- Anchors the rod end of a gas spring that balances a hinged tray.
- Datum: the floor's top face, directly under the spring's pivot. The floor is 1.5 mm stainless sheet.
- Pivot: a ball stud with an M6 thread 12.5 mm long, its axis level and 58.5 mm above the floor. The ball's centre is 11 mm out from the face that the stud seats on. The lock nut is up to 8 mm high.
- Force: along the spring, away from the tray's hinge; 200 N with the tray shut, about 250 N with it open and the spring compressed. The spring's line swings from 10° above level to 12° below as the tray opens.
- Free floor: 29 mm outward of the stud's seat face and 8 mm inward of it.
- Dry indoor air, 0 to 40 °C.
- 1200 pieces a year.

The spring pushes almost level at 58.5 mm above the floor, so it tries to tip the lug along its own line. A long foot answers that: over 110 mm, the worst lift, with the tray open, is 244 N × 58.5 / 110 + 52 N / 2 = 156 N at one end, which spot welds to the floor can carry.

The lug is an angle of 3 mm 304 stainless, laser-cut with one bend. It welds directly to the stainless floor.

- **Foot:** 28 mm wide and turned outward, under the spring. The ball lies 3 + 11 = 14 mm from the lug's inner face, so the force acts over the middle of the foot.
- **Upright:** it tapers from the foot's full length to a round top. That follows the bending, which grows towards the floor. About 8 mm of metal remains round the hole.
- **Hole:** 6.6 mm for the M6 stud. Behind 3 mm of sheet, 9.5 mm of thread is left for the lock nut.

The model, in CadQuery:

```python
"""Strut lug. Stands on the bay's floor and takes the gas spring's rod"""

import math

import cadquery as cq

SEAM = 100
MEDIUM = 1.5
HEAVY = 3
CLEAR = {3: 3.4, 4: 4.5, 5: 5.5, 6: 6.6}
LUG_Z = 160
LUG_L = 110
LUG_FOOT = 28


def flange(length, height, t):
    """A square bend and its leg, about the middle of the outer corner line."""
    k = math.sqrt(0.5)
    return (
        cq.Workplane("XZ")
        .moveTo(0, 2 * t)
        .threePointArc((2 * t * (1 - k), 2 * t * (1 - k)), (2 * t, 0))
        .lineTo(height, 0)
        .lineTo(height, t)
        .lineTo(2 * t, t)
        .threePointArc((t * (2 - k), t * (2 - k)), (t, 2 * t))
        .close()
        .extrude(length / 2, both=True)
    )


t, high = HEAVY, LUG_Z - SEAM - MEDIUM
lug = (
    cq.Workplane("YZ")
    .polyline([(-LUG_L / 2, 2 * t), (LUG_L / 2, 2 * t), (LUG_L / 2, 6 * t), (0, high + 17), (-LUG_L / 2, 6 * t)])
    .close()
    .extrude(t)
    .edges("|X")
    .edges("not <Z")
    .fillet(12)
)
lug = lug.cut(cq.Workplane("YZ").center(0, high).circle(CLEAR[6] / 2).extrude(t))
lug = lug.union(flange(LUG_L, LUG_FOOT, t))

result = lug
```
